- Carries a drone's camera ball: joins the pan shaft above it to the tilt joint on its left.
- Datum: ball centre, x right as seen from the front, y to the rear, z up, mm.
- Pan shaft: face at z 80, looking down; 15.9 spigot, 1.5 long; four M3 threads on a 23 circle at 45°.
- Tilt joint, axis along x: 60 mm flange whose outer face lies at x -38, M3 threads on a 53 circle at 22°, 60° and 98° from +y toward +z. A 46 mm cup stands out from it to the left.
- Ball: radius 66.5, cut off flat at x -31.7, tilts from 30° up to 90° down. Left of the cut a cap of the same radius stays fixed to the tilt joint, and is notched to let this part in. The cameras look to -y; keep their view free.
- Neck cover: M2.5 screws from below at (-8, 21), and from the right at y 0, z 77.5. Its duct for the tilt joint's and cameras' leads runs between this part and the ball, from x -23.75 to -14.25, and needs 4.8 of depth.
- The two axes must stand square.
- Load: 24 N on landing. Rain. 100 a year.

A fork round both sides would need a second bearing and more width. With 24 N to carry, one arm is enough, and it passes behind the ball, out of the cameras' view.

It is one 5 mm sheet of 5052-H32, an alloy that bends well, cut by laser and bent twice with a 7.5 mm inside radius. A pad lies under the pan shaft. A 55° bend leads into a back that slopes down behind the ball, 72 mm from its centre, so the ball clears it by 5.5 mm. A 90° bend then forms the cheek, which reaches round part of the tilt joint's cup and bears on its flange.

At the cheek's bend, 28 mm wide, 24 N on a lever of at most 80 mm makes 1.9 N m / 117 mm³ = 16 MPa.

Bending shifts holes by tenths. So the screw holes are drilled and tapped in one jig afterwards. The cheek's arc clears the cup by only 0.2 mm, so the laser leaves 1 mm on it, and it is milled to size in the same jig. Before that, pad and cheek are trued square to each other, because their faces set the angle between the two axes. The neck cover's side screw goes into the 5 mm edge of the pad.

CAD program (CadQuery, mm):

```python
"""Yoke. One bent plate from the pan shaft's flange to the tilt housing's, so that no plastic lies between the two axes."""

import math
import cadquery as cq

PAN_FACE = 80
TILT_FACE = -20
YOKE_T, YOKE_BEND, YOKE_SLOPE, YOKE_BACK, PAD_HALF, PAD_LEFT, CHEEK_SPAN = 5, 7.5, 55, 72, 16, -24, (-4, 24)
CHEEK_R, CHEEK_ANGLES, CHEEK_SCREWS = 32, (12, 108), (22, 60, 98)
SHELF_SCREW = (-8, 21)
OUTPUT_PCD = 23
OUTPUT_PILOT = 16
HOUSING_SEAT = 14
HOUSING_FLANGE_T = 4
HOUSING_PCD = 53
HOUSING_D = 46


def polar(radius, angle):
    return radius * math.cos(math.radians(angle)), radius * math.sin(math.radians(angle))


def circle_points(diameter, count, start=0):
    return [polar(diameter / 2, start + 360 * k / count) for k in range(count)]


BACK = cq.Plane((0, 0, 0), (1, 0, 0), (0, *polar(1, 90 - YOKE_SLOPE)))  # y runs down the yoke's back, z away from the ball
OUTPUT_HOLES = circle_points(OUTPUT_PCD, 4, 45)
CHEEK_HOLES = [polar(HOUSING_PCD / 2, angle) for angle in CHEEK_SCREWS]
TILT_SEAT = TILT_FACE - HOUSING_SEAT
CHEEK_X = TILT_SEAT - HOUSING_FLANGE_T
FOLD_X, FOLD_HIGH, PAD_BEND_Z = CHEEK_X + YOKE_BEND, YOKE_BACK - YOKE_BEND, PAN_FACE - YOKE_T - YOKE_BEND
PAD_BEND_Y = (FOLD_HIGH - PAD_BEND_Z * math.cos(math.radians(YOKE_SLOPE))) / math.sin(math.radians(YOKE_SLOPE))
BACK_START = BACK.toLocalCoords(cq.Vector(0, PAD_BEND_Y, PAD_BEND_Z)).y
BACK_OUTLINE = [(PAD_LEFT, BACK_START), (PAD_HALF, BACK_START), (PAD_HALF, BACK_START + 12), (FOLD_X + 17, CHEEK_SPAN[1]), (FOLD_X, CHEEK_SPAN[1]), (FOLD_X, CHEEK_SPAN[0] - YOKE_T)]
ACROSS_BACK = cq.Plane((0, 0, 0), BACK.yDir, BACK.xDir)
UP_BACK = cq.Plane((0, 0, 0), BACK.xDir, BACK.yDir * -1)


def yoke_pad():
    outline = [(-PAD_HALF, -PAD_HALF), (PAD_HALF, -PAD_HALF), (PAD_HALF, PAD_BEND_Y), (PAD_LEFT, PAD_BEND_Y), (PAD_LEFT, PAD_BEND_Y - 6)]
    base = cq.Workplane("XY", origin=(0, 0, PAN_FACE - YOKE_T))
    pad = base.polyline(outline).close().extrude(YOKE_T).edges("|Z").edges("<Y").fillet(12)
    neck_screw = cq.Workplane("YZ", origin=(0, 0, PAN_FACE - YOKE_T / 2)).circle(1.25).extrude(PAD_HALF)
    return (
        pad.cut(base.circle(OUTPUT_PILOT / 2 + 0.1).extrude(YOKE_T))
        .cut(base.pushPoints(OUTPUT_HOLES).circle(1.7).extrude(YOKE_T))
        .cut(base.pushPoints([SHELF_SCREW]).circle(1.25).extrude(YOKE_T))
        .cut(neck_screw)
    )


def yoke_cheek():
    """Seen along the tilt axis, with the back level; its arc clears the housing's cup by 0.2."""
    first, last = (angle + YOKE_SLOPE for angle in CHEEK_ANGLES)
    outline = [(0, 0), polar(CHEEK_R, first), (CHEEK_SPAN[1], 41), (CHEEK_SPAN[1], FOLD_HIGH), (CHEEK_SPAN[0], FOLD_HIGH), (CHEEK_SPAN[0], 46), polar(CHEEK_R + 2, last - 28), polar(CHEEK_R, last)]
    base = cq.Workplane(ACROSS_BACK).workplane(offset=CHEEK_X)
    cup = base.circle(HOUSING_D / 2 + 0.2).extrude(-YOKE_T)
    return base.polyline(outline).close().extrude(-YOKE_T).cut(cup)


def yoke_bend(base, centre, start, angle, length):
    """A bend about the centre, clockwise from the start angle."""
    inner, outer = YOKE_BEND, YOKE_BEND + YOKE_T
    middle, end = start - angle / 2, start - angle
    return (
        base.center(*centre)
        .moveTo(*polar(inner, start))
        .lineTo(*polar(outer, start))
        .threePointArc(polar(outer, middle), polar(outer, end))
        .lineTo(*polar(inner, end))
        .threePointArc(polar(inner, middle), polar(inner, start))
        .close()
        .extrude(length)
    )


pad_bend = yoke_bend(cq.Workplane("YZ", origin=(PAD_LEFT, 0, 0)), (PAD_BEND_Y, PAD_BEND_Z), 90, YOKE_SLOPE, PAD_HALF - PAD_LEFT)
back = cq.Workplane(BACK).workplane(offset=YOKE_BACK).polyline(BACK_OUTLINE).close().extrude(YOKE_T)
fold = yoke_bend(cq.Workplane(UP_BACK).workplane(offset=-CHEEK_SPAN[1]), (FOLD_X, FOLD_HIGH), 180, 90, CHEEK_SPAN[1] - CHEEK_SPAN[0])
cheek_holes = cq.Workplane("YZ", origin=(CHEEK_X, 0, 0)).pushPoints(CHEEK_HOLES).circle(1.7).extrude(-YOKE_T)

result = yoke_pad().union(pad_bend).union(back).union(fold).union(yoke_cheek()).cut(cheek_holes)
```
